At the outlet of a gas stick, very pure gas comes up out of a port in the base and has to leave along the stick through a 1/4 inch tube, which the customer welds in with its axis 9 mm above this part's underside. The port seals with a metal gasket in a 7.8 counterbore 1 deep, on a 0.2 high bead 5.8 across; a 0.3 retainer round it has an opening 7 along the flow by 15.6 across, and M4 bolts with 7 mm heads go down into the base 10.9 to either side of the port. The neighbouring valve ends 5.7 upstream of the port's axis and must lift out past this part. Pressure runs from vacuum to 10 bar, wetted metal must be Ra 0.25 µm or better, test helium is let in from above, and 1,000 are needed a year.

The gas turns one corner, so two straight 4.6 mm bores are enough: one up from the port, one in from the tube's end. Both stay open to the drill and need no plug. The block is milled from 316L bar, which welds to the tube and takes an electropolish.

The tube's socket is 6.4 across for a 6.35 tube, and 2 deep. It stops 0.4 short of the upright bore, which leaves a shoulder for the tube. With the axis at 9, a height of 14 keeps at least 1.5 mm of metal over the socket.

The block is 9.4 long, so it ends 1 mm short of the valve. The foot is 28.6 wide and 6.5 thick and takes the bolts. Above it the boss narrows to 14.4, which clears each bolt head by 0.2.

A 2 mm hole runs down through the block, 5.4 from the port's axis. There it misses the counterbore by 0.5 and opens into the retainer's window, so test helium reaches the gasket.

The part in FreeCAD (millimetres):

```python
"""Joint block."""

import FreeCAD as App
import Part
from FreeCAD import Vector
from math import radians, tan

UP = Vector(0, 0, 1)
LEFT = Vector(-1, 0, 0)
EDGE = 0.3
DRILL_ANGLE = 140
WIDTH = 28.6
FLANGE_T = 6.5
BOLT_Y = 10.9
BOLT_HOLE = 4.5
SEAL_D, SEAL_DEPTH, PORT_D = 7.8, 1, 4.6
BEAD_D, BEAD_W, BEAD_H, BEAD_FLANK = 5.8, 0.2, 0.2, 0.6  # the W-seal bead on each port's floor; its burnishing to 300 HV is left out
LEAK_D, LEAK_Y = 2, -5.4
JOINT_L, JOINT_H, JOINT_BOSS, JOINT_Z = 9.4, 14, 14.4, 9
TUBE_SOCKET, SOCKET_DEPTH = 6.4, 2  # weld socket for 1/4 inch tube


def point(d):
    """Height of a drill's point."""
    return d / 2 / tan(radians(DRILL_ANGLE / 2))


JOINT_HOLES = [
    (Vector(0, 0, 0), UP, SEAL_D, SEAL_DEPTH, "seal"),
    (Vector(0, 0, 0), UP, PORT_D, JOINT_Z + 1, "drill"),
    (Vector(0, -BOLT_Y, 0), UP, BOLT_HOLE, FLANGE_T + 0.3, "drill"),
    (Vector(0, BOLT_Y, 0), UP, BOLT_HOLE, FLANGE_T + 0.3, "drill"),
    (Vector(0, LEAK_Y, 0), UP, LEAK_D, JOINT_H + 0.3, "drill"),
    (Vector(JOINT_L / 2, 0, JOINT_Z), LEFT, TUBE_SOCKET, SOCKET_DEPTH, "flat"),
    (Vector(JOINT_L / 2, 0, JOINT_Z), LEFT, PORT_D, JOINT_L / 2, "flat"),
]


def bead(top):
    """The section of a port's bead, from its outer edge down its flank into the bore."""
    r = BEAD_D / 2
    return [(r, top), (r - BEAD_W, top), (r - BEAD_W - BEAD_FLANK, top + BEAD_FLANK)]


def holes(body, bores):
    """Cuts holes into the body."""
    for at, way, d, depth, kind in bores:
        floor = [(d / 2, depth), (0, depth + (point(d) if kind == "drill" else 0))]
        if kind == "seal":
            floor = [(d / 2, depth), (BEAD_D / 2, depth), *bead(depth - BEAD_H), (0, depth - BEAD_H + BEAD_FLANK)]
        outline = [(0, 0), (d / 2, 0), *floor, (0, 0)]
        section = Part.Face(Part.makePolygon([Vector(x, 0, z) for x, z in outline]))
        tool = section.revolve(Vector(0, 0, 0), Vector(0, 0, 1), 360)
        tool.Placement = App.Placement(at, App.Rotation(UP, way) * App.Rotation(UP, 50))
        body = body.cut(tool)
    return body


flange = Part.makeBox(JOINT_L, WIDTH, FLANGE_T, Vector(-JOINT_L / 2, -WIDTH / 2, 0))
boss = Part.makeBox(JOINT_L, JOINT_BOSS, JOINT_H, Vector(-JOINT_L / 2, -JOINT_BOSS / 2, 0))
block = flange.fuse(boss).removeSplitter()
block = block.makeChamfer(EDGE, [e for e in block.Edges if e.CenterOfMass.z > JOINT_H - 0.01])

result = holes(block, JOINT_HOLES)
Part.show(result)
```
